We set the tooth contact of a bevel pinion by moving its bearing carrier along the pinion's axis. What fills the gap between carrier flange and housing?

Both faces are 65 mm squares with 5 mm corners cut off, centred on the pinion's axis. A 55 mm spigot passes through the joint, and so do four M6 screws on a 50 mm square. An O-ring on the spigot does the sealing. The gap is measured on a trial fit; it comes out near 0.8 mm, and between 0.3 and 1.3 mm in the worst cases. The faces must stay parallel when the screws are tight. 600 needed yearly.

Each gap is different, so the piece has to be brought to size after measuring. A stack of thin foils would do it too, but a single plate keeps the joint stiff and cannot lose a layer.

The plate is laser cut from 1.5 mm DC01 sheet, which leaves stock even for a 1.3 mm gap, and is then ground on its faces to the measured size, 0.8 mm nominal. Mild steel is enough, as it is only clamped.

It covers the full 65 mm outline, so the flange is supported out to its edge. The bore is 55.5 mm, clear of the spigot, and the four screw holes are 6.6 mm. That leaves over 4 mm of metal between each hole and the bore, and 3.8 mm to the cut corner. It needs no seal face, since the O-ring sits on the spigot.

The part in build123d (millimetres):

```python
"""Carrier shim."""

from build123d import *

SHIM = 0.8
PAD = 65
PAD_CHAMFER = 5
PORT = 55
FLANGE_PITCH = 50
CLEAR = {4: (4.5, 7.5), 5: (5.5, 9), 6: (6.6, 11)}  # clearance hole and counterbore


def square_of(pitch):
    return [(x * pitch / 2, y * pitch / 2) for x, y in ((1, 1), (-1, 1), (-1, -1), (1, -1))]


def octagon(side, corner):
    a, b = side / 2, side / 2 - corner
    return [(a, b), (b, a), (-b, a), (-a, b), (-a, -b), (-b, -a), (b, -a), (a, -b)]


with BuildPart() as shim:
    with BuildSketch():
        Polygon(*octagon(PAD, PAD_CHAMFER), align=None)
        Circle(PORT / 2 + 0.25, mode=Mode.SUBTRACT)
        with Locations(*square_of(FLANGE_PITCH)):
            Circle(CLEAR[6][0] / 2, mode=Mode.SUBTRACT)
    extrude(amount=SHIM)

result = shim.part
```
